At the top of a chain lift, two pillow blocks carry a sprocket's shaft, and one of these pieces sits under each block to set the shaft's height. The datum is the top face of the 5 mm head plate. The blocks have feet of 38 x 127 mm, M10 bolts 95 mm apart and a shaft height of 33.3 mm. The sprocket is 91 mm across and dips through a window in the plate. The top edge of a tube wall lies directly under the plate, from 18 to 21 mm behind the shaft's axis, and must be cleared by at least 3 mm. The roof is 95.5 mm above the datum, and the chain reaches 48.5 mm above the shaft's axis. The shaft presses down with up to 3.7 kN on the pair. The yearly need is 240.

Two clearances settle the thickness. Over the tube wall the sprocket reaches 41.8 mm below its axis. With the blocks directly on the plate, the wall would be only 38.3 mm down, and the teeth would strike it. Raising the shaft by 8 mm puts the wall 46.3 mm down and leaves 4.5 mm. The chain's top is then 89.8 mm above the plate, 5.7 mm under the roof.

So I laser-cut the piece from 8 mm S235 plate, with no machining. At 40 x 128 mm it supports the whole foot of the block, and 1.85 kN over that area is negligible pressure. Two 11 mm holes, 95 mm apart, let the M10 bolts pass and leave the block some room for alignment. The corners are rounded to 4 mm.

CAD program (CadQuery, mm):

```python
"""Packer."""

import cadquery as cq

SIDES = (1, -1)
CLEAR = {3: 3.4, 4: 4.5, 5: 5.5, 6: 6.6, 8: 9, 10: 11}  # clearance holes
HEAVY_T = 8
PILLOW_PITCH = 95
PILLOW_HOLES = [(0, s * PILLOW_PITCH / 2) for s in SIDES]

result = (
    cq.Workplane("XY")
    .box(40, 128, HEAVY_T, centered=(True, True, False))
    .edges("|Z")
    .fillet(4)
    .faces(">Z")
    .workplane(origin=(0, 0, HEAVY_T))
    .pushPoints(PILLOW_HOLES)
    .hole(CLEAR[10])
)
```
